- The cover closes a robot's electronics room and carries its boards, so that all come out together.
- Datum: the hatch centre, u across, v up the slope.
- It lies on a rubber gasket over a milled rim of 218 x 152 mm. The opening is 168 x 104 mm. Eight M6 threads are at (±95, ±50) and (±40, ±64).
- A 150 x 46 mm board hangs 12 mm behind it on M3 studs at (±70, 29) and (±70, -7). The studs are 3 mm long.
- Six button caps of 7 mm must be pressed from outside, at u = -50 to 50 in steps of 20, v = 22. They end 15 mm above the board.
- A membrane and its guard cover the buttons, held by M3 screws at (±74, 22) and (±25, 22 ±14).
- A tray with a second board, under 1 kg in all, has M3 threads at (±55, -27).
- Damp hall, wiped; 1,000 a year.

The button caps settle the thickness. They end 15 mm above a board that hangs 12 mm behind the cover, so a 3 mm sheet brings them flush with its outside, where a membrane can lie flat over them.

The same 3 mm gives M3 six turns of thread. Board studs and guard screws therefore go into ten holes tapped straight in the sheet. Pressed-in nuts would stand proud behind the cover, under the board.

The plate is DC01, 210 x 144 mm with 22 mm corners. It laps the opening by 20 mm or more all round and stays inside the milled rim. The button holes are 8 mm, half a millimetre clear of the caps. The tray hangs on two 3.4 mm holes, with its screws put in from outside.

The cover is laser-cut, drilled and tapped, and its ten M3 threads are plugged before powder coating, which would otherwise choke them; there is no fold. The tray screws and two of the board studs fill their holes but do not seal them, so the cover suits wiping, not a jet.

The part in CadQuery (millimetres):

```python
"""Hatch cover."""

import cadquery as cq


def corners(wide, high, centre=(0, 0)):
    return [(centre[0] + a * wide / 2, centre[1] + b * high / 2) for a, b in ((1, 1), (-1, 1), (-1, -1), (1, -1))]


CLEAR = {3: 3.4, 4: 4.5, 5: 5.5, 6: 6.6, 8: 9, 10: 11, 12: 13.5, 16: 17.5, 20: 22, 24: 25}
SHEET = 3
HATCH_COVER = (210, 144)
HATCH_SCREWS = [*corners(190, 100), *corners(80, 128)]
BRAKE_BOARD_V = 11
BRAKE_BOARD_GAP = 12
BRAKE_BOARD_SCREWS = corners(140, 36)
BUTTONS = [(-50 + 20 * k, 11) for k in range(6)]
BUTTON = (12, 8, 7, BRAKE_BOARD_GAP + SHEET)  # body, its height, cap, height in all; the caps end under a membrane, which the guard clamps
GUARD_SCREWS = [(-74, 0), (74, 0), *corners(50, 28)]
TRAY_SCREWS = [(-55, -27), (55, -27)]


def on_hatch(places):
    return [(u, v + BRAKE_BOARD_V) for u, v in places]


plate = (
    cq.Workplane("XY")
    .box(*HATCH_COVER, SHEET, centered=(True, True, False))
    .edges("|Z")
    .fillet(22)
    .faces(">Z")
    .workplane(origin=(0, 0, SHEET))
    .pushPoints(HATCH_SCREWS)
    .hole(CLEAR[6])
    .pushPoints(on_hatch(BUTTONS))
    .hole(BUTTON[2] + 1)
    .pushPoints(on_hatch(BRAKE_BOARD_SCREWS))
    .hole(3)
    .pushPoints(TRAY_SCREWS)
    .hole(CLEAR[3])
    .pushPoints(on_hatch([(u, BUTTONS[0][1] + v) for u, v in GUARD_SCREWS]))
    .hole(3)
)

result = plate
```
